One piece carries the whole drive of a small servo between two housing shells. The origin is the middle of their joint; z is up.

- Shell posts grip it at the corners, at z -0.7 and 0.5. The room is 21 x 10 mm; 1.2 mm screws pass at x ±10.2, y ±4.7.
- Motor, from below: x -5.1, can 10 x 8 mm, face z -1.8, boss 3.6 x 1.2 mm.
- Gear pin: 1.0 mm, x -0.1, foot z -1.0.
- Potentiometer, from below: x 5.2, body 7.6 x 3.8 mm with a 4.6 mm wide nose toward -x, face z -0.7, boss 3.0 x 1.2 mm.
- These axes set module 0.2 gears.
- First gear: on the pin, radius 4.2 mm, rests at z 0.65, top 1.3. Second: on the potentiometer's axis, rests at z 1.65.
- Circuit board, 9.1 x 9.4 mm: centred x 4.85, top z -10.7.
- Close the slot in the +x wall from z -9.0 to the joint, 4.6 to 4.95 mm wide. Below that, the lead's rubber strain relief sits in the slot; press its groove, top z -8.9, by 0.1 mm.

The gear centres decide this part. Module 0.2 teeth tolerate only hundredths of a millimetre, so I mould the frame in glass-filled nylon for stiffness, and finish the seats of motor, pin and potentiometer together in one jig instead of trusting the mould.

The deck is 20.9 x 9.9 x 1.2 mm, a close fit in both shells, so it lines them up as well. Beneath it, 4 mm skirts hold the motor's flats and the potentiometer, with 0.05 mm a side for glue. The potentiometer's skirt runs on as two legs, 3 mm wide at their feet, that end at the board's upper face.

A small boss round the pin carries the first gear. The second gear stands on a 4.7 mm step round the potentiometer's axis. The first gear would run into a full ring, so the step is cut off flat 0.8 mm from that axis, which leaves about 0.5 mm. A tapered tongue at the end closes the wall's slot, flush with its outside.

The part in CadQuery (millimetres):

```python
"""Inner frame. Gear deck that carries motor, potentiometer and board; it lies across the seam and lines up both shells.
Here z = 0 is the underside of the case, 16.1 below the shells' joint."""

from math import radians, sqrt, tan
import cadquery as cq

CASE_L, CASE_W = 23.0, 12.0
SEAM_Z = 16.1
WALL = 1.0  # of both shells
TUB_DRAFT, DRAFT = 0.8, 0.6
INSIDE_R = 0.3
PIN_X, CENTRES = -0.1, 5.3
OUT_X = PIN_X + CENTRES
SCREW_X, SCREW_Y = 10.2, 4.7
SCREW_CLEAR_D = 1.3
POST_R = 1.4
CORNERS = [(sx * SCREW_X, sy * SCREW_Y) for sx in (-1, 1) for sy in (-1, 1)]
MOTOR_PINION, FIRST_WHEEL = (0.2, 9, 0.45, 0), (0.2, 41, -0.45, 0.045)
MOTOR_X = PIN_X - MOTOR_PINION[0] * (MOTOR_PINION[1] + FIRST_WHEEL[1]) / 2
PLAY, GEAR_GAP = 0.05, 0.4  # each stack floats by 3 x PLAY; with their tilt and the cover's tolerance, two wheels come 0.36 closer at most
FIRST_B = 0.6
LEAD_IN, LEAD_R, BREAK = 0.3, 0.15, 0.1  # length and radial depth of a lead-in, and a broken edge
DECK_Z, DECK_T, DECK_GAP = 15.4, 1.2, 0.05
DECK_TOP = DECK_Z + DECK_T
SKIRT_H, SKIRT_WALL, GLUE_GAP, SEAT_FIT, LEG_W, LEG_ROOT_W = 4.0, 0.95, 0.05, 0.02, 3.0, 4.0
PIN_BOSS_D, PIN_BOSS_Z = 2.6, DECK_TOP + 0.15
PIN_D = 1.0
PIN_Z = 15.1
STEP_D, STEP_BACK = 4.7, 0.8  # the output's stack stands on this step, which is cut back for the first wheel
FIRST_Z = PIN_BOSS_Z + PLAY
SECOND_Z = FIRST_Z + FIRST_B + GEAR_GAP
MOTOR_D = 10.0
MOTOR_FLATS = 8.0
MOTOR_Z = 14.3
MOTOR_BOSS_D = 3.6
POT_D = 7.6
POT_BOSS_D = 3.0
POT_NOSE = 4.0
POT_NOSE_W = 4.6
WIRE_D = 1.2
RELIEF_Z = 6.0
SLOT_W, SLOT_H, SLOT_DRAFT, TONGUE_DRAFT = 4.6, 2.2, 1, 2  # slot and tongue squeeze the groove by 0.1 a side
BOARD_T = 0.8
BOARD_Z = RELIEF_Z - WIRE_D / 2 - BOARD_T
DRILL_CONE = tan(radians(90 - 118 / 2))


def level(z, x=0.0):
    return cq.Workplane("XY", origin=(x, 0, z))


def drilled(d, depth):
    """A blind hole down from z = 0, with the drill's point and a lead-in."""
    outline = [(0, 0), (0, -depth - d / 2 * DRILL_CONE), (d / 2, -depth), (d / 2, -LEAD_IN), (d / 2 + LEAD_IN, 0)]
    return cq.Workplane("XZ").polyline(outline).close().revolve(360, (0, 0), (0, 1))


def seat(x, z, d, height):
    """A reamed hole up from z, with a lead-in at its foot."""
    lead_in = cq.Solid.makeCone(d / 2 + LEAD_R, d / 2, LEAD_IN, cq.Vector(x, 0, z))
    return level(z, x).circle((d + SEAT_FIT) / 2).extrude(height).union(cq.Workplane(obj=lead_in))


def motor_outline(plane, more=0.0):
    r, y = MOTOR_D / 2 + more, MOTOR_FLATS / 2 + more
    x = sqrt(r**2 - y**2)
    return (
        plane.moveTo(-x, -y)
        .lineTo(x, -y)
        .threePointArc((r, 0), (x, y))
        .lineTo(-x, y)
        .threePointArc((-r, 0), (-x, -y))
        .close()
    )


def jaws_outline(plane, more=SKIRT_WALL):
    """The motor's outline, cut off square in front of the screw posts."""
    r, y = MOTOR_D / 2 + more, MOTOR_FLATS / 2 + more
    x = sqrt(r**2 - y**2)
    back = POST_R + 2 * INSIDE_R - SCREW_X - MOTOR_X + SKIRT_WALL - more
    return plane.moveTo(back, -y).lineTo(x, -y).threePointArc((r, 0), (x, y)).lineTo(back, y).close()


def pot_outline(plane, more=0.0):
    r, y, nose = POT_D / 2 + more, POT_NOSE_W / 2 + more, POT_NOSE + more
    x = sqrt(r**2 - y**2)
    return plane.moveTo(-x, -y).threePointArc((r, 0), (-x, y)).lineTo(-nose, y).lineTo(-nose, -y).close()


def drafted(outline, x, more, height, draft):
    """A body down from the deck's underside, which narrows by the draft."""
    top = outline(level(DECK_Z, x), more).val()
    foot = outline(level(DECK_Z - height, x), more - height * tan(radians(draft))).val()
    return cq.Workplane(obj=cq.Solid.makeLoft([top, foot], True))


def lead_slot(foot, less=0.0):
    """The slot in the tub's end wall as (y, z), from foot up to the seam, where it is widest."""
    low, high = (SLOT_W / 2 - less + (z - RELIEF_Z) * tan(radians(SLOT_DRAFT)) for z in (foot, SEAM_Z))
    return [(-low, foot), (low, foot), (high, SEAM_Z), (-high, SEAM_Z)]


half_l, half_w = CASE_L / 2 - WALL - DECK_GAP, CASE_W / 2 - WALL - DECK_GAP
depth, tip = DECK_Z - BOARD_Z - BOARD_T, RELIEF_Z + SLOT_H / 2
motor_pocket = drafted(motor_outline, MOTOR_X, GLUE_GAP, depth + 1, -DRAFT)
pot_pocket = drafted(pot_outline, OUT_X, GLUE_GAP, depth + 1, -DRAFT)
pin_seat = drilled(PIN_D, PIN_BOSS_Z - PIN_Z).translate((PIN_X, 0, PIN_BOSS_Z))
jaws = drafted(jaws_outline, MOTOR_X, SKIRT_WALL, SKIRT_H, TUB_DRAFT)

# The skirt round the potentiometer runs out in two legs, on which the board is seated
leg_profile = (
    cq.Workplane("XZ", origin=(OUT_X, 0, DECK_Z))
    .polyline([(-CASE_W / 2, 0), (-CASE_W / 2, -SKIRT_H), (-LEG_ROOT_W / 2, -SKIRT_H), (-LEG_W / 2, -depth), (LEG_W / 2, -depth), (LEG_ROOT_W / 2, 0)])
    .close()
    .extrude(CASE_W, both=True)
)
legs = drafted(pot_outline, OUT_X, SKIRT_WALL + 0.15, depth, TUB_DRAFT).intersect(leg_profile)

# The tongue fills the tub's slot, flush with the wall, and ends in the strain relief's groove
outer = CASE_L / 2 - (SEAM_Z - tip) * tan(radians(TUB_DRAFT))
tongue = (
    cq.Workplane("XZ")
    .polyline([(outer - WALL, tip), (outer, tip), (CASE_L / 2, SEAM_Z), (outer - WALL - (SEAM_Z - tip) * tan(radians(TONGUE_DRAFT)), SEAM_Z)])
    .close()
    .extrude(CASE_W, both=True)
    .intersect(cq.Workplane("YZ").polyline(lead_slot(tip, DECK_GAP)).close().extrude(CASE_L))
)

deck = level(DECK_Z).rect(2 * half_l, 2 * half_w).extrude(DECK_T).faces(">Z").edges().chamfer(2 * BREAK)
frame = (
    jaws.union(legs)
    .cut(motor_pocket)
    .union(deck)
    .union(tongue)
    .cut(level(DECK_Z).pushPoints(CORNERS).circle(SCREW_CLEAR_D / 2 + PLAY).extrude(DECK_T))
)

# Step under the second wheel
step_y = sqrt((STEP_D / 2) ** 2 - STEP_BACK**2)
frame = frame.union(
    level(DECK_TOP, OUT_X)
    .moveTo(-STEP_BACK, -step_y)
    .threePointArc((STEP_D / 2, 0), (-STEP_BACK, step_y))
    .close()
    .extrude(SECOND_Z - PLAY - DECK_TOP)
)

# The motor's face rests on a ring, and the gear pin stands in a boss. The three seats are reamed in one jig
frame = (
    frame.union(level(MOTOR_Z, MOTOR_X).circle(MOTOR_BOSS_D / 2 + SKIRT_WALL).extrude(DECK_Z - MOTOR_Z))
    .cut(seat(MOTOR_X, MOTOR_Z, MOTOR_BOSS_D, DECK_TOP - MOTOR_Z))
    .union(level(MOTOR_Z, PIN_X).circle(PIN_BOSS_D / 2).extrude(PIN_BOSS_Z - MOTOR_Z))
    .cut(pin_seat)
    .cut(pot_pocket)
    .cut(seat(OUT_X, DECK_Z, POT_BOSS_D, SECOND_Z - DECK_Z))
)

result = frame
```
